A GPS receiver of 240 g stands on the 4 mm clear plastic lid of an outdoor robot and has to be held down from inside, by hand, with its 5 mm cable coming through the middle. The receiver's base has a 1 inch x 14 threaded socket, 20 mm deep, that opens at the lid's upper face. The lid has a 26 mm hole and, in its underside, a groove from 29 to 35 mm diameter with an O-ring that must be squeezed to keep rain out. Two robots a year need one each.

One hollow screw can do three jobs: clamp the receiver, press the O-ring and pass the cable. I turn it from acetal bar, which doesn't corrode and is kind to the receiver's plastic thread. Thread and seat are cut in one chucking, so the head presses the ring evenly.

The shank rises 20 mm from the lid's underside, so 16 mm of it enters the socket and 4 mm stays free at the bottom. Less a 1.5 mm lead-in, that is 8 turns of thread, plenty for a light receiver. Below the thread, the first 3 mm are relieved to 22.5 mm, which lets the head seat flat on the lid.

The head is 38 mm across and covers the groove with 1.5 mm to spare all round. It is 46 mm long, so that a hand can grip and turn it without a tool. A 12 mm bore takes the cable. A slot of 15 x 6 mm is milled through one side of the head.

The part in FreeCAD (millimetres):

```python
"""GPS stem. A hollow thumb screw that draws the dome's mount down on the lid."""

import FreeCAD as App
import Part
from FreeCAD import Vector

LID_T = 4
STEM_D = 25.4
STEM_L = 20
STEM_BORE = 12
STEM_RELIEF = 22.5
STEM_HEAD_D = 38
STEM_HEAD_H = 46
STEM_LEAD_IN = 1.5
STEM_SLOT, STEM_SLOT_Z = (6, 15), -17  # in the front of its head


def slot_face(width, length, z):
    """An upright slot with round ends on the YZ plane, centred at height z."""
    r = width / 2
    h = (length - width) / 2
    return Part.Face(Part.Wire([
        Part.LineSegment(Vector(0, -r, z - h), Vector(0, -r, z + h)).toShape(),
        Part.Arc(Vector(0, -r, z + h), Vector(0, 0, z + h + r), Vector(0, r, z + h)).toShape(),
        Part.LineSegment(Vector(0, r, z + h), Vector(0, r, z - h)).toShape(),
        Part.Arc(Vector(0, r, z - h), Vector(0, 0, z - h - r), Vector(0, -r, z - h)).toShape(),
    ]))


head = Part.makeCylinder(STEM_HEAD_D / 2, STEM_HEAD_H, Vector(0, 0, -STEM_HEAD_H))
relief = Part.makeCylinder(STEM_RELIEF / 2, LID_T - 1)
shank = Part.makeCylinder(STEM_D / 2, STEM_L - STEM_LEAD_IN - (LID_T - 1), Vector(0, 0, LID_T - 1))
lead_in = Part.makeCone(STEM_D / 2, STEM_D / 2 - STEM_LEAD_IN, STEM_LEAD_IN, Vector(0, 0, STEM_L - STEM_LEAD_IN))
stem = head.multiFuse([relief, shank, lead_in]).removeSplitter()

bore = Part.makeCylinder(STEM_BORE / 2, STEM_HEAD_H + STEM_L + 2, Vector(0, 0, -STEM_HEAD_H - 1))
stem = stem.cut(bore)

slot = slot_face(STEM_SLOT[0], STEM_SLOT[1], STEM_SLOT_Z).extrude(Vector(-STEM_HEAD_D, 0, 0))
stem = stem.cut(slot)

result = stem.removeSplitter()
Part.show(result)
```
